- Inside a pump controller, separate mains and motor-drive boards (right) from sensor and bearing boards (left), and carry the leads of both sides.
- Datum: first of three earthed M3 floor studs, in a line at 0, 107 and 231 mm. Heights are above the floor. Left and right are as seen from the last stud, looking towards the first.
- Board edges lie 3 mm (left side's) and 12 mm (right side's) to the right of the stud line.
- Free length −22 to 255 mm; cover underside at 109.8 mm.
- A fuse frame with its nuts crosses the line from 35 to 76 mm, up to 9 mm high.
- A ribbon crosses at 219 mm, 34 mm high; motor and bearing leads cross at 121 mm, about 70 mm high.
- Pump leads need tying on the left at (13, 36.5), (41, 59.5), (86, 59.5), (16, 76.5) and (71, 76.5).
- Mains leads need tying on the right at (1, 90.5), (86, 90.5) and (186, 90.5).
- Quantity: 1,500 a year.

An earthed metal wall screens the signals and gives the leads something to be tied to. A single fold in 1.5 mm galvanised steel makes it: a wall 272 mm long, reaching 100.5 mm above the floor, on a 16 mm foot. Three 4 mm holes take the studs, which also earth it. The wall's left face is 9 mm from the stud line, between the two rows of boards.

- **Crossings:** two gaps 32 mm wide are open at the top, so made-up harnesses drop in from above.
- **Fuse frame:** an arch 63 mm wide clears it and splits the foot in two. Both halves fold in one stroke. The arch leaves an opening low in the screen, which I accept.
- **Left ties:** five lanced bridges stand 4 mm out, so a tie passes beneath and never reaches the mains side.
- **Right ties:** three pairs of 4 mm holes, 8 mm apart.

The model, in CadQuery:

```python
"""Shield, in the case's frame: X along the studs, Y to the right, Z up.

The brief's datum stud stands at X 79, Y -28; the floor's top is at Z 1.5.
"""

import cadquery as cq

WIDTH = 216
SHEET = 1.5
FLANGE = 16
SCREW_EDGE = 10
SIDE = WIDTH / 2
STUD_CLEAR = 4
SHIELD_X, SHIELD_Y, SHIELD_H = (58, 330), -19, 102
RIBBON_X, CROSSING_X, GAP_W, GAP_SILL = 298, 200, 32, 20  # gaps for the ribbon, and for the motor and bearing leads
ARCH_X, ARCH_H = (100, 163), 27  # over the fuse frame
SHIELD_STUDS = [(x, SHIELD_Y - SCREW_EDGE + 1) for x in (79, 186, 310)]
PUMP_TIES_AT = {"magnets": (92, 38), "sensors 1": (120, 61), "sensors 2": (165, 61), "motor 1": (95, 78), "motor 2": (150, 78)}  # (x, z): bridges on its left face
MAINS_TIES_AT = {"switch": (80, 92), "supply 1": (165, 92), "supply 2": (265, 92)}  # pairs of holes; mains runs on its right face
TIE_BRIDGE = (24, 4, 4)
TIE_PITCH = 8
TIE_HOLES = [(x, z + dz) for x, z in MAINS_TIES_AT.values() for dz in (-TIE_PITCH / 2, TIE_PITCH / 2)]


def folded(length, flange_y, wall_y, height):
    """A folded sheet: a flange along y and a wall up to the height."""
    face_y = wall_y + SHEET
    return (
        cq.Workplane("YZ", origin=(SHIELD_X[0], 0, 0))
        .moveTo(flange_y, SHEET)
        .lineTo(face_y - 2 * SHEET, SHEET)
        .tangentArcPoint((face_y, 3 * SHEET), relative=False)
        .lineTo(face_y, height)
        .lineTo(wall_y, height)
        .lineTo(wall_y, 3 * SHEET)
        .tangentArcPoint((wall_y - SHEET, 2 * SHEET), relative=False)
        .lineTo(flange_y, 2 * SHEET)
        .close()
        .extrude(length)
    )


def bridges(body, places, length, width, height):
    """Lanced bridges, pushed out to the left (-Y)."""
    ridge = [(-length / 2, 0), (height - length / 2, -height), (length / 2 - height, -height), (length / 2, 0)]
    strap = [(x, y - SHEET) for x, y in ridge] + ridge[::-1]
    body = body.cut(cq.Workplane("XZ").pushPoints(places).rect(length, width).extrude(SIDE, both=True))
    for x, z in places:
        body = body.union(
            cq.Workplane("XY", origin=(x, SHIELD_Y + SHEET, z)).polyline(strap).close().extrude(width / 2, both=True)
        )
    return body


gaps = (
    cq.Workplane("XZ")
    .pushPoints([(x, (GAP_SILL + SHIELD_H) / 2) for x in (RIBBON_X, CROSSING_X)])
    .rect(GAP_W, SHIELD_H - GAP_SILL)
    .extrude(SIDE, both=True)
)
arch = (
    cq.Workplane("XZ")
    .center(sum(ARCH_X) / 2, ARCH_H / 2)
    .rect(ARCH_X[1] - ARCH_X[0], ARCH_H)
    .extrude(SIDE, both=True)
)
stud_holes = cq.Workplane("XY").pushPoints(SHIELD_STUDS).circle(STUD_CLEAR / 2).extrude(2 * SHEET)
tie_holes = cq.Workplane("XZ").pushPoints(TIE_HOLES).circle(STUD_CLEAR / 2).extrude(SIDE, both=True)

shield = (
    folded(SHIELD_X[1] - SHIELD_X[0], SHIELD_Y + SHEET - FLANGE, SHIELD_Y, SHIELD_H)
    .cut(gaps)
    .cut(arch)
    .cut(stud_holes)
    .cut(tie_holes)
)
shield = bridges(shield, list(PUMP_TIES_AT.values()), *TIE_BRIDGE)

result = shield
```
